Two equal gears turn a pair of arms in opposite senses, and this is that gear. The shoulders are 204 mm apart, and the gears mesh directly.

From the gear's axis and lower face, in mm:
- Below: a flange of diameter 110 with sixteen M5 threads on a circle of 100, and a centring spigot of 32, 2 high. Under the gear that the reducer does not drive, the flange also carries an arm, 24 wide, that reaches 126 from the axis. Its top is level with both gears' lower faces, and at one end of the swing it stands under the driven gear's teeth.
- Above: a shaft of 32 comes down into the gear, with a key 10 × 8 × 50 that lies between 6 and 56 up. The shaft must draw out upward.
- Room: 88 up to the turntable over the hub, but only 24 over part of the teeth, where a ring gear hangs; a post of diameter 22 stands 118 from the axis.

The reducer drives one gear with 137 N m, 333 N m at peak. Half goes up that gear's shaft, and half crosses the teeth to the other gear and its shaft. The swing is 121.5°, back and forth. Light clean-room grease only. We need 48 a year.

102 teeth of module 2 give a pitch diameter of 204 mm, exactly the shoulders' spacing, so two equal gears do the job without an idler.

At peak the teeth pass 166.5 N m / 0.102 m = 1630 N. Over a 19 mm face that bends their roots with about 1630 / (19 × 2 × 0.45) = 95 N/mm², modest for 42CrMo4. The blank is turned, milled, broached, hobbed and nitrided for wear under little grease. The bore is ground last, after the heat.

The web is 12 mm thick, and 11 mm outside the flange. Its recess, 8 mm deep, swallows the heads of the sixteen M5 screws. Recess and ten holes of 28 mm together take out about 2 kg.

The hub is 56 mm high because the key ends there; the key passes 166.5 N m / 16 mm = 10.4 kN. An M6 set screw, 40 mm up, clamps the key and can be loosened to draw the shaft. The tips, at radius 104, clear the post by about 3 mm.

Outside a diameter of 112 the lower face is turned back by 1 mm, which leaves the teeth 19 mm wide. A flat face would not clear the arm on the other gear's flange: the arm swings about 12 mm in under the driven gear's teeth with no gap, and would rub or catch there. The arm's end stays at least 204 − 126 = 78 mm from the driven gear's axis, well outside the seat of 112, and the flange of 110 still bears fully.

CAD program (build123d, mm):

```python
"""Shoulder gear."""

import math
from functools import cache
from build123d import *

CUT = Mode.SUBTRACT
BOTH = (1, -1)
HERE = Location()
WAY = {"+x": Rot(0, 90, 0), "-x": Rot(0, -90, 0), "+y": Rot(-90, 0, 0), "-y": Rot(90, 0, 0), "+z": Rot(0, 0, 0), "-z": Rot(180, 0, 0)}
CAP = "ISO4762"
SUNK = "ISO10642"
GRUB = "ISO4026"
CLEARANCE = {3: 3.4, 4: 4.5, 5: 5.5, 6: 6.6, 8: 9}
COUNTERBORE = {3: 6.5, 4: 8, 5: 9.5, 6: 11, 8: 14}


class Row:
    """A row of like screws. grip: from under the head to where the thread takes; sink: depth of the counterbore."""

    def __init__(self, head, d, length, grip, sink, seats):
        self.head, self.d, self.length, self.grip, self.sink, self.seats = head, d, length, grip, sink, seats


def screws(head, d, length, way, points, grip, sink=0, frames=(HERE,)):
    """Screws whose heads look along way and bear at the points, in each of the frames."""
    return Row(head, d, length, grip, sink, [frame * Pos(*p) * WAY[way] for frame in frames for p in points])


def polar(radius, angle):
    return radius * math.cos(math.radians(angle)), radius * math.sin(math.radians(angle))


def bolt_circle(diameter, count, z, start=0):
    return [(*polar(diameter / 2, start + 360 * k / count), z) for k in range(count)]


def either(*sizes):
    return [side * size for size in sizes for side in (-1, 1)]


MODULE = 2
BACKLASH = 0.1
ROOT_R = 0.5
SHOULDER_TEETH = 102
GEAR_W = 20
GEAR_SEAT, GEAR_RELIEF = 112, 1  # outside its seat the lower face clears the arm that swings in under the teeth
SHOULDER_Y = -133
SPREAD = 19
SHOULDER_X = MODULE * SHOULDER_TEETH / 2
INNER_Z = 317
INNER_AT = [Pos(s * SHOULDER_X, SHOULDER_Y, INNER_Z) * Rot(0, 0, s * SPREAD - 90) for s in BOTH]
SHOULDER_END = 32
KEY_TURN = Rot(0, 0, 180 + 90 / SHOULDER_TEETH)  # the quarter pitch, on both gears, sets the teeth of one in the gaps of the other
SHOULDER_KEY = (10, 8, 50, 5)
KEY_PLAY = 0.3
GEAR_Z = 178
GEAR_WEB = 12
GEAR_RECESS = 180
GEAR_HUB = 60
GEAR_HUB_H = 56
GEAR_SET_Z = 40
GEAR_HOLE_D, GEAR_HOLES = 28, [p[:2] for p in bolt_circle(146, 10, 0)]
GEAR_AT = [at * Pos(0, 0, GEAR_Z - INNER_Z) * KEY_TURN for at in INNER_AT]
GEAR_SCREWS = [screws(CAP, 5, 20, "+z", bolt_circle(100, 16, GEAR_WEB), GEAR_WEB, frames=[at]) for at in GEAR_AT]
GEAR_SET_SCREWS = [screws(GRUB, 6, 12, "+x", [(SHOULDER_END / 2 - SHOULDER_KEY[3] + SHOULDER_KEY[1] + 12, 0, GEAR_SET_Z)], 0, frames=[at]) for at in GEAR_AT]  # on the key
PLANES = {"x": (Plane.YZ, 1), "y": (Plane.XZ, -1), "z": (Plane.XY, 1)}
AXES = {"x": (1, 0, 0), "y": (0, 1, 0), "z": (0, 0, 1)}


def across(axis, level):
    """The sketch plane across an axis; its coordinates are (y, z), (x, z) or (x, y)."""
    plane, sign = PLANES[axis]
    return plane.offset(sign * level)


def outline(plane, corners):
    """A sketch through corners (u, v), (u, v, radius) or (u, v, chamfer)."""
    with BuildSketch(plane) as sketch:
        Polygon(*[corner[:2] for corner in corners], align=None)
        for u, v, edge in (corner for corner in corners if len(corner) == 3):
            (fillet if edge > 0 else chamfer)(min(sketch.vertices(), key=lambda p: math.hypot(p.X - u, p.Y - v)), abs(edge))
    return sketch.sketch


def block(xs, ys, zs, mode=Mode.ADD):
    with Locations((sum(xs) / 2, sum(ys) / 2, sum(zs) / 2)):
        Box(*(abs(b - a) for a, b in (xs, ys, zs)), mode=mode)


def rod(diameter, axis, start, end, spots=((0, 0),), mode=Mode.ADD):
    with BuildSketch(across(axis, start)) as sketch:
        with Locations(*spots):
            Circle(diameter / 2)
    extrude(sketch.sketch, end - start, dir=AXES[axis], mode=mode)


def bore(diameter, axis, start, end, spots=((0, 0),)):
    rod(diameter, axis, start, end, spots, CUT)


def turned(profile, mode=Mode.ADD):
    """A body turned about z from corners (radius, z)."""
    revolve(outline(Plane.XZ, profile), Axis.Z, mode=mode)


def spur_gear(teeth, start, end, phase=0):
    """Involute teeth of 20 degrees, the first at the angle phase from +x."""
    pitch = MODULE * teeth / 2
    base = pitch * math.cos(math.radians(20))

    def involute(r):
        return math.degrees(math.tan(math.acos(base / r)) - math.acos(base / r))

    half = 90 / teeth - math.degrees(BACKLASH / 2 / pitch) + involute(pitch)
    flank = [(r, half - involute(r)) for r in (pitch - 1.25 * MODULE, pitch, pitch + MODULE)]
    rise, fall, next_rise = ([polar(r, turn + s * a) for r, a in flank] for turn, s in ((0, -1), (0, 1), (360 / teeth, -1)))
    with BuildSketch(mode=Mode.PRIVATE) as tooth:
        with BuildLine():
            Polyline(next_rise[2], polar(2 * pitch, 0), rise[2], fall[2])
            ThreePointArc(*fall)
            Line(fall[0], next_rise[0])
            ThreePointArc(*next_rise)
        make_face()
        fillet(tooth.vertices().sort_by(Axis.X)[:2], ROOT_R)
    rim = tooth.edges().sort_by(SortBy.LENGTH)[:-2]
    extrude(Pos(0, 0, start) * Face(Wire([Rot(0, 0, phase + 360 * k / teeth) * edge for k in range(teeth) for edge in rim])), end - start, dir=AXES["z"])


def seats_in(row, place):
    """The row's seats in the coordinates of the piece that stands at place."""
    return [place.inverse() * seat for seat in row.seats]


def sink_holes(profile, seats):
    with BuildPart() as tool:
        turned(profile)
    with Locations(*seats):
        add(tool.part, mode=CUT)


def lead_in(diameter, way, points, width=0.5):
    """Chamfers the mouths of bores that open along way at the points."""
    r = diameter / 2
    sink_holes([(0, -width), (r, -width), (r + width, 0), (0, 0)], [Pos(*p) * WAY[way] for p in points])


def clear(row, place=HERE):
    """Clearance holes for a row of screws, with their counterbores or countersinks."""
    r = CLEARANCE[row.d] / 2
    if row.head == SUNK:
        mouth = [(r, r - 1.12 * row.d), (1.12 * row.d, 0), (0, 0)]
    elif row.sink:
        mouth = [(r, 0), (COUNTERBORE[row.d] / 2, 0), (COUNTERBORE[row.d] / 2, row.sink), (0, row.sink)]
    else:
        mouth = [(r, 0), (0, 0)]
    sink_holes([(0, -row.grip - 0.5), (r, -row.grip - 0.5), *mouth], seats_in(row, place))


def keyway(key, shaft, start, end):
    """The keyway of a hub, on +x."""
    width, height, _, depth = key
    block((0, shaft / 2 - depth + height + KEY_PLAY), either(width / 2), (start, end), CUT)


@cache
def make_shoulder_gear():
    with BuildPart() as part:
        spur_gear(SHOULDER_TEETH, GEAR_RELIEF, GEAR_W)
        rod(GEAR_SEAT, "z", 0, GEAR_RELIEF)
        bore(GEAR_RECESS, "z", GEAR_WEB, GEAR_W)
        bore(GEAR_HOLE_D, "z", 0, GEAR_WEB, GEAR_HOLES)
        rod(GEAR_HUB, "z", 0, GEAR_HUB_H)
        bore(SHOULDER_END, "z", 0, GEAR_HUB_H)
        for way, z in (("+z", GEAR_HUB_H), ("-z", 0)):
            lead_in(SHOULDER_END, way, [(0, 0, z)])
        keyway(SHOULDER_KEY, SHOULDER_END, 0, GEAR_HUB_H)
        clear(GEAR_SCREWS[0], GEAR_AT[0])
        bore(GEAR_SET_SCREWS[0].d, "x", 0, GEAR_HUB / 2, [(0, GEAR_SET_Z)])  # M6
    return part.part


result = make_shoulder_gear()
```
